A soldering robot's work table rides on two rails. This part joins rail blocks, drive belt and table, reaching round a fixed dust cover. Datum: the part's middle, x along the travel, z = 0 at the rails' seat.
- Four rail blocks: tops at z 24, M4 threads at x ±26, y ±17 and ±43
- Belt jaw: top at z 24, M3 threads at x 0.5 and 14.5, y 5.2
- Home switch: tripped by a 4 mm pin at x 7.5, y -4
- Table, 170 mm square: seats at z 44, M4 screws at x ±20, y ±79.25
- Fixed cover: fills y ±72, z 33 to 43; strips below it reach z 23
- Travel ±200 mm; buffers at y ±22, z 29.5 have their faces at x ±247 and are met 3 mm past the travel
- Load: 15 kg on the table, 130 N from the belt
- 300 a year

The cover sits between blocks and table, so the part must be a low plate with a leg on each side. That section is the same all along the travel, which suits an extrusion in 6063-T6. Milled from a solid 170 x 88 x 20 block, more than half would become chips.

The buffers set the length: 247 - 203 = 44 mm each way, so 88 mm. The plate is 8 mm thick, from z 24 to 32, which leaves 1 mm under the cover's edge. The legs start at y 73.5, 1.5 mm outside the cover.

With all 150 N on one leg, the lever to the outer block screws is 36 mm: 150 x 36 / (73 x 8² / 6) = 6.9 MPa, with the recesses for two screw heads taken off the width.

Screw heads are sunk below the plate's top, out of the cover's way. After sawing, the blocks' seat is faced first, then the table's seats with all holes.

The model, in OpenSCAD:

```openscad
// X carriage.

$fn = 96;
eps = 0.01;

// [thread, size]
PITCH = [[3, 0.5], [4, 0.7]];
CLEAR = [[3, 3.4], [4, 4.5]];
CAP_HEAD = [[3, 5.5], [4, 7]];  // ISO 4762
LEAD_IN = 0.4;
TIGHT = 0.02;

function grid(dx, dy, nx = 2, ny = 2, at = [0, 0]) =
    [for (i = [0 : nx - 1], j = [0 : ny - 1])
        [at[0] + (i - (nx - 1) / 2) * dx, at[1] + (j - (ny - 1) / 2) * dy]];

GAUGE = 60;
BLOCK_H = 24;
BLOCK_HOLES = 26;
BLOCK_SPAN = 52;
BLOCKS = grid(BLOCK_SPAN, GAUGE);
BLOCK_SCREWS = [for (p = BLOCKS, s = [-1, 1]) [p[0], p[1] + s * BLOCK_HOLES / 2]];
JAW_AT = 7.5;
JAW_SCREWS = grid(14, 0, 2, 1, [JAW_AT, 5.2]);
SLED_HALF = 44;
SLED_T = 8;
HOME_AT = [-184, -4];
HOME_PIN = [JAW_AT, HOME_AT[1]];
TABLE = 170;
TABLE_TOP = 53;
TABLE_T = 7;
LEG_IN = 73.5;
TABLE_SCREWS = grid(40, TABLE / 2 + LEG_IN);

function unit(v) = v / norm(v);

// The points of corner b, between a and c, rounded to radius r.
function rounded(a, b, c, r, steps = 24) =
    r == 0 ? [b] :
    let (
        u = unit(a - b),
        v = unit(c - b),
        half = acos(u * v) / 2,
        centre = b + unit(u + v) * r / sin(half),
        start = b + u * r / tan(half) - centre,
        from = atan2(start[1], start[0]),
        sweep = sign(cross(b - a, c - b)) * (180 - 2 * half)
    )
    [for (i = [0 : steps])
        let (t = from + sweep * i / steps) centre + r * [cos(t), sin(t)]];

// A polygon; the third number rounds that corner.
module outline(corners) {
    n = len(corners);
    p = [for (c = corners) [c[0], c[1]]];
    polygon([for (i = [0 : n - 1])
        each rounded(p[(i + n - 1) % n], p[i], p[(i + 1) % n], corners[i][2])]);
}

module seats(points, level) {
    for (p = points) translate([p[0], p[1], level]) children();
}

// Blind tapped hole, ending in the drill's point.
module tap(m, depth) {
    pitch = lookup(m, PITCH);
    core = m - pitch;
    drilled = depth + 2 * pitch;
    rotate_extrude()
        polygon([
            [0, eps], [m / 2, eps], [m / 2, -depth], [core / 2, -depth],
            [core / 2, -drilled], [0, -drilled - 0.18 * core]
        ]);
}

// Clearance hole; sunk: depth of the counterbore for a cap screw.
module clear(m, depth, sunk) {
    translate([0, 0, -depth - eps])
        cylinder(d = lookup(m, CLEAR), h = depth + 2 * eps);
    translate([0, 0, -sunk])
        cylinder(d = lookup(m, CAP_HEAD) + 0.5, h = sunk + eps);
}

// Reamed through hole with a lead-in.
module ream(d, depth) {
    wide = d + 2 * LEAD_IN;
    rotate_extrude()
        polygon([
            [0, eps], [wide / 2, eps], [wide / 2, 0], [d / 2, -LEAD_IN],
            [d / 2, -depth - eps], [0, -depth - eps]
        ]);
}

module sled_holes() {
    top = BLOCK_H + SLED_T;
    seats(BLOCK_SCREWS, top) clear(4, SLED_T, sunk = 4.5);
    seats(JAW_SCREWS, top) clear(3, SLED_T, sunk = 3.5);
    seats([HOME_PIN], top) ream(4 - TIGHT, SLED_T);
}

function mirrored(half) =
    concat(half, [for (i = [len(half) - 1 : -1 : 0]) [-half[i][0], half[i][1], half[i][2]]]);

module x_carriage_section() {
    top = TABLE_TOP - TABLE_T - 2;
    knee = BLOCK_H + SLED_T;
    outline(mirrored([
        [LEG_IN, BLOCK_H, 3],
        [TABLE / 2, knee + 5, 2],
        [TABLE / 2, top, 0],
        [LEG_IN, top, 0],
        [LEG_IN, knee, 1.5]
    ]));
}

difference() {
    rotate([90, 0, 90])
        linear_extrude(height = 2 * SLED_HALF, center = true)
            x_carriage_section();
    sled_holes();
    seats(TABLE_SCREWS, TABLE_TOP - TABLE_T - 2) tap(4, 7.5);
}
```
